This removable wall closes the middle bay of a machine housing, between a front door and a rear door. From the front seam line and the housing's lower edge: the rear seam is at 1015 and the roof's underside at 1107 up. Posts behind the seams carry M6 threads at 14 and 1001 along, each at heights 107.5 and 1027.5. The front door hangs at the front seam on hinges at heights 240 and 880, their axis 9 outside the panel's face. As it opens, a stop lug 50 high on each hinge swings in through the panel's plane, up to 8 behind the seam. Rain and spray are the only load. Build 12 a year.

The panel has to come off for work on the machinery behind it, yet sit flush between two doors. A flat sheet on four screws does that, so there is nothing to fold. I laser cut it from 3 mm DC01, which stays flat over a metre without ribs and weighs 26 kg, a lift for two.

It is 1007 long and 1106 high. That leaves 4 to each seam, so the doors open freely, and 1 under the roof. The four holes are 7.5 for M6 screws, as the posts are welded and their threads won't stand exactly to pitch.

Two notches in the front edge let the hinge lugs through. Each is 54 high, 2 clear of the lug at both ends, and reaches 10 behind the seam where the lug needs 8. Without them the front door would strike the panel before it stood open.

The part in OpenSCAD (millimetres):

```openscad
// Side panel, seen from outside: x runs to the rear, y up. The front seam is at x = -555, the housing's lower edge at y = 1380.

$fn = 96;

TURRET_Z = 1380;
ROOF_Z = 2490;
SKIN = 3;
SEAMS_X = [-555, 460];

HINGES_Z = [1620, 2260];
SIDE_PANEL_T = SKIN;
SIDE_PANEL_SCREW_D = 7.5;
SIDE_PANEL_SCREW_HOLES = [for (x = [SEAMS_X[0] + 14, SEAMS_X[1] - 14], z = [1487.5, 2407.5]) [x, z]];
SIDE_PANEL_NOTCH = [20, 54];
SIDE_PANEL_NOTCH_PLACES = [for (z = HINGES_Z) [SEAMS_X[0], z]];

module rect(x0, x1, y0, y1) {
    translate([x0, y0])
        square([x1 - x0, y1 - y0]);
}

module side_panel_outline() {
    rect(SEAMS_X[0] + 4, SEAMS_X[1] - 4, TURRET_Z, ROOF_Z - SKIN - 1);
}

linear_extrude(SIDE_PANEL_T)
    difference() {
        side_panel_outline();
        for (p = SIDE_PANEL_SCREW_HOLES)
            translate(p)
                circle(d = SIDE_PANEL_SCREW_D);
        for (p = SIDE_PANEL_NOTCH_PLACES)
            translate(p)
                square(SIDE_PANEL_NOTCH, center = true);
    }
```
